A friction drive under a turning stage floor swings on a pivot, and this piece holds that pivot on a fixed steel plate 12 mm thick. Taking the pivot's axis as datum, the plate's top is level with it, and a notch in the plate offers two edges: one 20 mm along from the axis, and one 20 mm behind the face against which the swinging arm moves. The turning floor passes 22 mm above the axis. An M12 bolt clamps a bush of 20 mm diameter to that face and reaches 16.6 mm beyond it; the arm's eye is 36 mm across and brings up to 0.8 kN, plus 15 N m that tries to tip the bolt. Six are needed a year.

The lug is a threaded block that has to sit exactly where the notch puts it. I cut it by laser from 20 mm S235 plate, 40 × 36 mm, with an M12 thread through its middle.

Each size has its neighbour. The thickness of 20 mm fills the space between the arm's face and the notch's rear edge, and gives the bolt thread over its whole 16.6 mm. The length of 40 mm puts the end 20 mm from the axis, against the notch's other edge. So the plate locates the lug in both directions before it is welded.

The height of 36 mm equals the arm's eye. When the load tries to tip the bolt, the eye finds a full face to lean on. The top then stands 18 mm above the axis and clears the turning floor by 4 mm. The corners stay square because nothing calls for a radius. The eye reaches 18 mm from the axis and they are 27 mm out, so it doesn't lean on them. They don't locate the lug either, since they lie 18 mm above and below the axis and the plate reaches only 12 mm below it; the flat end and the back do that.

The model, in build123d:

```python
"""Drive lug, lying on the face that meets the arm: the pivot's axis is z, and y points up once it is fitted."""

from collections import namedtuple
from math import radians, tan
from build123d import *

Drill = namedtuple("Drill", "at along d depth tapped blind", defaults=(False, False))
Plate = namedtuple("Plate", "length width thick holes")
DOWN = (0, 0, -1)
PITCH = {3: 0.5, 4: 0.7, 5: 0.8, 6: 1, 8: 1.25, 10: 1.5, 12: 1.75, 16: 2, 24: 3}  # ISO 261
TAP_RUNOUT = 3  # pitches of pilot hole under a blind thread
DRILL_POINT = 118


def plate_holes(thick, d, spots, tapped=True):
    return tuple(Drill((x, y, thick), DOWN, d, thick, tapped) for x, y in spots)


PLATE_CORNER = 5
ROCKER_EYE = 36
DRIVE_LUG = Plate(40, ROCKER_EYE, 20, plate_holes(20, 12, [(0, 0)]))


def bore(hole):
    """What drill and tap take out."""
    with BuildPart() as tool:
        with BuildSketch(Plane.XZ):
            outline = [(0, 0), (hole.d / 2, 0), (hole.d / 2, hole.depth), (0, hole.depth)]
            if hole.blind:
                core, floor = (hole.d - PITCH[hole.d]) / 2, hole.depth + TAP_RUNOUT * PITCH[hole.d]
                outline[3:] = [(core, hole.depth), (core, floor), (0, floor + core / tan(radians(DRILL_POINT / 2)))]
            Polygon(*outline, align=None)
        revolve(axis=Axis.Z)
    return Plane(hole.at, z_dir=hole.along) * tool.part


plate = DRIVE_LUG
square = True

with BuildPart() as part:
    with BuildSketch() as outline:
        Rectangle(plate.length, plate.width)
        if not square:
            fillet(outline.vertices(), PLATE_CORNER)
    extrude(amount=plate.thick)
    for hole in plate.holes:
        add(bore(hole), mode=Mode.SUBTRACT)

result = part.part
```
